Grease for life has to stay in, and dust out, at the open end of a robot's small bearing housings, four to a robot and 1,200 a year. From the housing's round end face, 52 mm across on two of the four and 54 mm on the other two, the 35 mm bore holds a bearing that ends 4.5 mm inside, while a turning 20 mm washer and a 10 mm screw head on the same axis stand out to 6.5 mm beyond the face; six M3 threads lie on a 43 mm circle. There is no load but the odd knock.

The cap has to span a screw head that turns beneath it, so it is a small dome and not a flat disc. Its recess is 27 mm wide and reaches 9.5 mm above the face. That leaves 3 mm over the screw head and 3.5 mm round the washer.

A spigot 4 mm long centres the cap in the bore and ends 0.5 mm short of the bearing, so that it never rubs on it. The rim is 52 mm across, flush with the two smaller housings and 1 mm inside the edge of the two larger, and 4 mm thick, enough to sink the heads of the six M3 screws.

Nothing loads it, so 6061 aluminium will do. It turns fast, and the 2.5 mm wall stands up to knocks. Spigot and recess are turned in one chucking, the dome in a second. At 1,200 a year a bar lathe does this without any mould.

The part in OpenSCAD (millimetres):

```openscad
/* Link cap. */

$fn = 96;

lead = 0.8;  // chamfer of the turned section
eps = 0.01;

// Link pivot, 30202
outer = 35;
spigot = 4;
cap = 52;
dome = 32;
rise = 12;
pitch_circle = 43;

cap_rim = 4;
cap_wall = 2.5;
cap_screws = 6;
slip = 0.04;
cup_tight = 0.035;

// M3 countersunk screws
screw_hole = 3.4;
screw_cone = 6.8;

// A section (radius, z) turned about Z; every outer corner is chamfered.
module cap_section() {
    spigot_r = (outer - cup_tight - slip) / 2;
    cap_r = cap / 2;
    dome_r = dome / 2;
    inside_r = dome_r - cap_wall;

    polygon([
        // outside, upward
        [spigot_r - lead, -spigot],
        [spigot_r, -spigot + lead],
        [spigot_r, 0],
        [cap_r - lead, 0],
        [cap_r, lead],
        [cap_r, cap_rim - lead],
        [cap_r - lead, cap_rim],
        [dome_r, cap_rim],
        [dome_r, rise - lead],
        [dome_r - lead, rise],
        [0, rise],
        // inside, downward
        [0, rise - cap_wall],
        [inside_r, rise - cap_wall],
        [inside_r, -spigot + lead],
        [inside_r + lead, -spigot]
    ]);
}

// A countersunk through hole, down from the face at z = 0.
module countersunk(d, cone, depth) {
    sink = (cone - d) / 2;

    translate([0, 0, -depth])
        cylinder(d = d, h = depth + eps);
    // the cone runs on past the face at the same 90 degrees
    translate([0, 0, -sink])
        cylinder(d1 = d, d2 = cone + 2 * eps, h = sink + eps);
}

module cap_holes() {
    for (k = [0 : cap_screws - 1])
        rotate([0, 0, 30 + 360 * k / cap_screws])
            translate([pitch_circle / 2, 0, cap_rim])
                countersunk(screw_hole, screw_cone, cap_rim + 0.5);
}

difference() {
    rotate_extrude() cap_section();
    cap_holes();
}
```
